A micro servo needs an upper housing that closes its gear train, carries the output and mounts the unit. Datum: centre of the joint with the middle case, level with the mounting plate; x towards the output, z up, in mm.

- Plate: 23 × 13 opening; two 2 mm screws 27.5 apart. Length limit 36.
- Middle case: 22.5 × 12.0 outline; hollow spigots 1.8 diameter × 0.7 at (±9.75, ±4.5). 1 mm screws rise through them to z 4.85.
- Output gear, x 5.3: 9.16 diameter, z 4.5 to 8.9; 4.8 journal above; horn from z 11.
- Its lug spans radius 3.45 to 4.58, 28.8° wide, top z 9.95, at +x in mid travel. Stop it at ±98°.
- Gear pin, x −0.4: 1.2 diameter, top z 10.25. A 3.58 pinion turns on it up to z 8.95.
- Lower wheels on both axes: up to 9.43 diameter, below z 4.3.
- Motor pinion, x −5.6: 2.04 diameter, top z 1.5.
- Loads: about 50 N at the journal, 31 N at the pin, 39 N at the lug.
- Yearly need: 1,000,000.

The cover is both bearing housing and mounting bracket, so I mould it in one piece of ABS. One core forms the gear room, journal bore and pin socket, which keeps the two axes in step.

The output runs in a 4.86 mm bore, 1.7 mm long past its lead-in. The bearing's lower face sits 0.1 mm above the gear and takes thrust. Two 18° ribs stop the lug and also tie the bearing to the tower wall. A solid pad holds the pin in a socket 1.4 mm deep, and a web joins it to the bearing.

The side walls are 1.05 mm thick, which leaves the largest wheel about 0.2 mm of room. The tabs are 2.5 mm thick, with 0.6 mm pockets inside a 0.9 mm rim to limit thick plastic.

Six-sided seats, 1.7 mm across flats, crush onto the round spigots. Above them, 0.8 mm pilots take the screws' threads.

CAD program (CadQuery, mm):

```python
"""Top cover. Origin: the middle of its rim, which is also the underside of the tabs.
The levels among the constants (SEAM, DECK, ROOF, WHEEL_Z, PIN_Z and so on) count from the servo's base, 16 mm lower."""

from math import acos, cos, pi, radians, sin, tan
import cadquery as cq

CASE_L, CASE_W, CORNER_R = 22.7, 12.2, 0.4
SEAM = 5
DECK = 16
ROOF = 22.6
TOWER_TOP = 27
DRAFT = 0.5
LEAN = tan(radians(DRAFT))
INSET = (DECK - SEAM) * LEAN  # of each side at the upper seam
COVER_L, COVER_W, COVER_R = CASE_L - 2 * INSET, CASE_W - 2 * INSET, CORNER_R - INSET
TAB_SPAN, TAB_T = 32.3, 2.5
MOUNT_PITCH, MOUNT_D, MOUNT_SLOT = 27.5, 2, 1  # 9 g servo mount: two screws of 2
TAB_RIM, TAB_POCKET_DEPTH = 0.9, 0.6  # the tabs are cored from below, inside a rim that also runs round the hole
TOWER_D, LOBE_BLEND, EDGE_R, FOOT_R = 11.6, 0.8, 0.2, 0.25
LOBE_D = 5.9
RECESS_X, RECESS_L, RECESS_W, RECESS_DEPTH = -6.9, 6.4, 9.6, 0.15
DIMPLE_X, DIMPLE_D, DIMPLE_DEPTH = 1, 1.4, 0.2
END_PLAY = 0.1
STACK_PLAY = 0.05
JOURNAL_PLAY = 0.06
PIN_PLAY = 0.02
LIGHT_CRUSH = 0.1
LEAD_IN = 0.3
SMALL_LEAD_IN = 0.2
TEETH = [(9, 50), (10, 40), (10, 34), (8, 25)]  # pinion and wheel of each stage
OUTPUT_X, PIN_X = 5.3, -0.4
WHEEL_Z = [16.2, 17.1, 18.3, 20.5]  # undersides of the four wheels
WHEEL_T = [0.7, 1, 2, 4.4]  # their face widths
OUTPUT_TOP = WHEEL_Z[3] + WHEEL_T[3]
GEAR_TOP = [z + STACK_PLAY * way for z, way in ((WHEEL_Z[2], -1), (WHEEL_Z[3], -1), (OUTPUT_TOP, 1))]  # upper ends of the three compound gears
PIN_D = 1.2
PIN_L = 12
PIN_Z = 14.25
PIN_END_PLAY = 0.2
PIN_WEB_W = 2
SPLINE_D = 4.8
STOP_ANGLE = 98
STOP_RIB_ANGLE = 18
LUG_ANGLE = 2 * 360 / TEETH[3][1]
SIDE_WALL = 1.05
ROOF_T = 1.2
INNER_R = 0.25
TOWER_ROOM_D, LOBE_ROOM_D, TOWER_ROOF_T, BEARING_D = 9.65, 3.95, 0.9, 6.7
SCREW_X = 9.75
SCREW_Y = 4.5
PILOT_D = 0.8
PILOT_TOP = 21.4
POST_R = 1.4
SPIGOT_D, SPIGOT_H = 1.8, 0.7
SCREWS = [(sx * SCREW_X, sy * SCREW_Y) for sx in (-1, 1) for sy in (-1, 1)]


def level(z, x=0):
    """A horizontal workplane at height z, with its origin on the axis at x."""
    return cq.Workplane("XY", origin=(x, 0, z))


def polar(radius, angle, x=0):
    return x + radius * cos(angle), radius * sin(angle)


def block(length, height):
    """A block as wide as the cover, with rounded corners, that narrows upwards by the mould's draft."""
    outline = cq.Sketch().rect(length, COVER_W).vertices().fillet(COVER_R)
    return level(0).placeSketch(outline).extrude(height, taper=DRAFT)


def drafted(base, end, end_radius):
    """A prism between two similar outlines, with its upper edge rounded."""
    prism = cq.Solid.makeLoft([base.val(), end.val()], True)
    return cq.Workplane(obj=prism).faces(">Z").edges().fillet(end_radius)


def lead_in(diameter, size):
    """The cone that chamfers the mouth of a hole at z = 0 that looks down."""
    return cq.Workplane(obj=cq.Solid.makeCone(diameter / 2 + size, diameter / 2 - size, 2 * size))


def sector(radii, angle, height):
    """Part of a ring, symmetric about +x."""
    half = radians(angle) / 2
    inner, outer = ([polar(r, a) for a in (-half, 0, half)] for r in radii)
    return (
        level(0)
        .moveTo(*outer[0])
        .threePointArc(outer[1], outer[2])
        .lineTo(*inner[2])
        .threePointArc(inner[1], inner[0])
        .close()
        .extrude(height)
    )


def room(z, inset=0):
    """The outline of the gear room, whose corners are filled by the screw posts."""
    x, y = COVER_L / 2 - SIDE_WALL - inset, COVER_W / 2 - SIDE_WALL - inset
    r = POST_R + inset
    post_x, post_y = SCREW_X - r, SCREW_Y - r
    mid_x, mid_y = SCREW_X - r * cos(pi / 4), SCREW_Y - r * sin(pi / 4)
    return (
        level(z)
        .moveTo(x, -post_y)
        .lineTo(x, post_y)
        .lineTo(SCREW_X, post_y)
        .threePointArc((mid_x, mid_y), (post_x, SCREW_Y))
        .lineTo(post_x, y)
        .lineTo(-post_x, y)
        .lineTo(-post_x, SCREW_Y)
        .threePointArc((-mid_x, mid_y), (-SCREW_X, post_y))
        .lineTo(-x, post_y)
        .lineTo(-x, -post_y)
        .lineTo(-SCREW_X, -post_y)
        .threePointArc((-mid_x, -mid_y), (-post_x, -SCREW_Y))
        .lineTo(-post_x, -y)
        .lineTo(post_x, -y)
        .lineTo(post_x, -SCREW_Y)
        .threePointArc((mid_x, -mid_y), (SCREW_X, -post_y))
        .close()
    )


def tower(z, diameter, lobe_diameter, blend):
    """The outline of the round tower over the output gear with its lobe over the pin."""
    big, small, centres = diameter / 2 + blend, lobe_diameter / 2 + blend, OUTPUT_X - PIN_X
    at_tower = acos((big**2 + centres**2 - small**2) / (2 * big * centres))
    at_lobe = acos((small**2 + centres**2 - big**2) / (2 * small * centres))
    on_tower = [polar(diameter / 2, a, OUTPUT_X) for a in (at_tower - pi, 0, pi - at_tower)]
    on_lobe = [polar(lobe_diameter / 2, a, PIN_X) for a in (at_lobe, pi, -at_lobe)]
    return (
        level(z)
        .moveTo(*on_tower[0])
        .threePointArc(on_tower[1], on_tower[2])
        .radiusArc(on_lobe[0], blend)
        .threePointArc(on_lobe[1], on_lobe[2])
        .radiusArc(on_tower[0], blend)
        .close()
    )


def drafted_tower(z, end, diameter, lobe_diameter, blend, end_radius):
    """The tower from height z to its end, narrowing by the mould's draft."""
    inset = (end - z) * LEAN
    return drafted(
        tower(z, diameter, lobe_diameter, blend),
        tower(end, diameter - 2 * inset, lobe_diameter - 2 * inset, blend + inset),
        end_radius,
    )


def blended_tower(roof, top):
    """The tower with the blend at its foot, which runs out into the cover's sides."""
    foot = tower(roof - EDGE_R, TOWER_D + 2 * FOOT_R, LOBE_D + 2 * FOOT_R, LOBE_BLEND - FOOT_R).extrude(EDGE_R)
    part = drafted_tower(roof - EDGE_R, top, TOWER_D, LOBE_D, LOBE_BLEND, EDGE_R).union(foot)
    ledge = part.faces("|Z").faces(">Z[-2]").val()
    part = part.newObject(ledge.innerWires()[0].Edges()).fillet(FOOT_R)
    return part.intersect(block(COVER_L, top))


roof, top, ceiling = ROOF - DECK, TOWER_TOP - DECK, ROOF - ROOF_T - DECK
tower_ceiling, seat_d = top - TOWER_ROOF_T, SPIGOT_D - LIGHT_CRUSH
cover = block(COVER_L, roof).faces(">Z").edges().fillet(EDGE_R)

# mounting tabs, blended into the end walls and cored from below
cover = cover.union(block(TAB_SPAN, TAB_T).faces(">Z").edges().fillet(EDGE_R))
blend_x = COVER_L / 2 - TAB_T * LEAN + FOOT_R
blends = (
    cq.Workplane("XZ")
    .moveTo(-blend_x, TAB_T)
    .lineTo(blend_x, TAB_T)
    .radiusArc((blend_x - FOOT_R, TAB_T + FOOT_R), FOOT_R)
    .lineTo(FOOT_R - blend_x, TAB_T + FOOT_R)
    .radiusArc((-blend_x, TAB_T), FOOT_R)
    .close()
    .extrude(COVER_W / 2 - CORNER_R, both=True)
)
cover = cover.union(blends)
mounts = [(-MOUNT_PITCH / 2, 0), (MOUNT_PITCH / 2, 0)]
holes = level(0).pushPoints(mounts).circle(MOUNT_D / 2).extrude(TAB_T)
slots = (
    level(0)
    .pushPoints([(-TAB_SPAN / 2, 0), (TAB_SPAN / 2, 0)])
    .rect(TAB_SPAN - MOUNT_PITCH, MOUNT_SLOT)
    .extrude(TAB_T)
)
cover = cover.cut(holes.union(slots))
pockets = (
    cq.Sketch()
    .rect(TAB_SPAN - 2 * TAB_RIM, COVER_W - 2 * TAB_RIM)
    .rect(COVER_L + 2 * TAB_RIM, COVER_W, mode="s")
    .push(mounts)
    .circle(MOUNT_D / 2 + TAB_RIM, mode="s")
    .reset()
    .vertices()
    .fillet(EDGE_R)
)
cover = cover.cut(level(0).placeSketch(pockets).extrude(TAB_POCKET_DEPTH))

# tower, its dimple and the roof recess
cover = cover.union(blended_tower(roof, top))
dimple = cq.Solid.makeCone(DIMPLE_D / 2 - DIMPLE_DEPTH / 2, DIMPLE_D / 2, DIMPLE_DEPTH)
cover = cover.cut(cq.Workplane(obj=dimple).translate((DIMPLE_X, 0, top - DIMPLE_DEPTH)))
recess = level(roof, RECESS_X).rect(RECESS_L, RECESS_W).extrude(-RECESS_DEPTH).edges("|Z").fillet(EDGE_R)
cover = cover.cut(recess)

# gear room
cover = cover.cut(drafted(room(0), room(ceiling, ceiling * LEAN), INNER_R))
cover = cover.cut(drafted_tower(ceiling - INNER_R, tower_ceiling, TOWER_ROOM_D, LOBE_ROOM_D, INNER_R, INNER_R))

# the two stop ribs, which also tie the bearing to the tower's wall, and the pad that fills the lobe round the pin, with its web to the bearing
socket = GEAR_TOP[2] + END_PLAY - DECK
pad = level(socket, PIN_X).circle(LOBE_ROOM_D / 2 + INNER_R).extrude(tower_ceiling - socket)
web = level(socket, (PIN_X + OUTPUT_X) / 2).rect(OUTPUT_X - PIN_X, PIN_WEB_W).extrude(tower_ceiling - socket)
ties = pad.union(web)
rib = sector((BEARING_D / 2 - INNER_R, TOWER_ROOM_D / 2 + INNER_R), STOP_RIB_ANGLE, tower_ceiling - socket)
for side in (-1, 1):
    angle = side * (STOP_ANGLE + (LUG_ANGLE + STOP_RIB_ANGLE) / 2)
    ties = ties.union(rib.rotate((0, 0, 0), (0, 0, 1), angle).translate((OUTPUT_X, 0, socket)))
cover = cover.union(ties)

# plain bearing of the output; its lower face takes the thrust
thrust = OUTPUT_TOP + END_PLAY - DECK
cover = cover.union(level(thrust, OUTPUT_X).circle(BEARING_D / 2).extrude(tower_ceiling - thrust))
cover = cover.cut(level(thrust, OUTPUT_X).circle((SPLINE_D + JOURNAL_PLAY) / 2).extrude(top - thrust))
cover = cover.cut(lead_in(SPLINE_D + JOURNAL_PLAY, LEAD_IN).translate((OUTPUT_X, 0, thrust)))

# socket of the gear pin
pin_room = PIN_Z + PIN_L + PIN_END_PLAY - DECK - socket
cover = cover.cut(level(socket, PIN_X).circle((PIN_D + PIN_PLAY) / 2).extrude(pin_room))
cover = cover.cut(lead_in(PIN_D + PIN_PLAY, LEAD_IN).translate((PIN_X, 0, socket)))

# six-sided seats, whose flats crush onto the middle case's round spigots, and the screws' pilot holes
seat_h = SPIGOT_H + END_PLAY
cover = cover.cut(level(0).pushPoints(SCREWS).polygon(6, seat_d / cos(pi / 6)).extrude(seat_h))
cover = cover.cut(level(seat_h).pushPoints(SCREWS).circle(PILOT_D / 2).extrude(PILOT_TOP - DECK - seat_h))
for x, y in SCREWS:
    cover = cover.cut(lead_in(seat_d, SMALL_LEAD_IN).translate((x, y, 0)))
    cover = cover.cut(lead_in(PILOT_D, SMALL_LEAD_IN).translate((x, y, seat_h)))

result = cover
```
